- The gear that swings a window operator's arm turns on this part.
- Depths are from the top face of the zinc housing, where the part must end flush.
- Housing roof: 8 mm bore, 0 to 2.5 mm.
- Gear hub: 8 mm ground bore, 2.5 to 12.8 mm. Pressing on the arm may shrink the bore by 0.01 mm. The gear must stay free, with as little tilt as possible.
- Housing floor: 8 mm bore from 12.8 to 15.4 mm, then 6 mm through to 17.8 mm.
- Nothing may stand below 20 mm.
- Load: up to 1,800 N sideways, between 5 and 9 mm depth, when the arm is cranked against its open stop.
- Damp indoor air; the top end shows on a white housing.
- It is never taken out. 50,000 a year.

A permanent pin with a step in its hole can be a shoulder rivet. The shoulder sits at 15.4 mm, and a 5.9 mm tail is headed over under the floor. Only the floor is clamped, so the gear keeps its play. The 8.8 mm head is 2 mm high and ends at 19.8 mm, inside the 20 mm limit.

Treated as a beam between roof and floor with the whole load at mid-span, the 7.92 mm shank sees about 5.8 N m, or 119 MPa. Soft C10C carries that and can be riveted cold. The pin is cold headed from wire and ground.

Ground play is 0.08 mm. Zinc plating takes up to 0.024 mm of it and the shrunken bore 0.01 mm, so the gear still turns. A 0.4 mm lead-in at the shoulder helps the pin through three bores in line. The ends are painted white.

CAD program (FreeCAD, mm):

```python
"""Pivot pin. A shoulder rivet: it is clamped in the floor alone, so the gear stays free.

Z points up, and z = 0 lies 9 mm below the housing's top face: a depth in the brief is 9 - z.
"""

import FreeCAD as App
import Part
from FreeCAD import Vector

LEAD_IN = 0.4
TOP = 9
PIVOT_BORE, PIVOT_PLAY = 8, 0.08  # play as ground: the pin's zinc takes up to 0.024 of it, and pressing the arm on the gear 0.01
PIVOT_SEAT = -6.4
PIVOT_TAIL_BORE = 6
PIVOT_BOSS_END = -8.8
TAIL_PLAY = 0.1


def edges_at(shape, level):
    """The edges that lie flat at the height level."""
    return [e for e in shape.Edges if all(abs(v.Z - level) < 1e-5 for v in e.Vertexes)]


PIN_R = (PIVOT_BORE - PIVOT_PLAY) / 2
PIVOT_SHANK = [((PIVOT_TAIL_BORE - TAIL_PLAY) / 2, PIVOT_BOSS_END), ((PIVOT_TAIL_BORE - TAIL_PLAY) / 2, PIVOT_SEAT),
               (PIN_R - LEAD_IN, PIVOT_SEAT), (PIN_R, PIVOT_SEAT + LEAD_IN), (PIN_R, TOP), (0, TOP)]
shank = PIVOT_SHANK
head_d = 8.8
head_h = 2

z = shank[0][1]

points = [(0, z - head_h), (head_d / 2, z - head_h), (head_d / 2, z), *shank]
profile = Part.makePolygon([Vector(x, 0, h) for x, h in points + points[:1]])
pin = Part.Face(profile).revolve(Vector(0, 0, 0), Vector(0, 0, 1), 360)
pin = pin.makeFillet(0.6 * head_h, edges_at(pin, z - head_h))
result = pin.makeFillet(0.3, edges_at(pin, TOP))

Part.show(result)
```
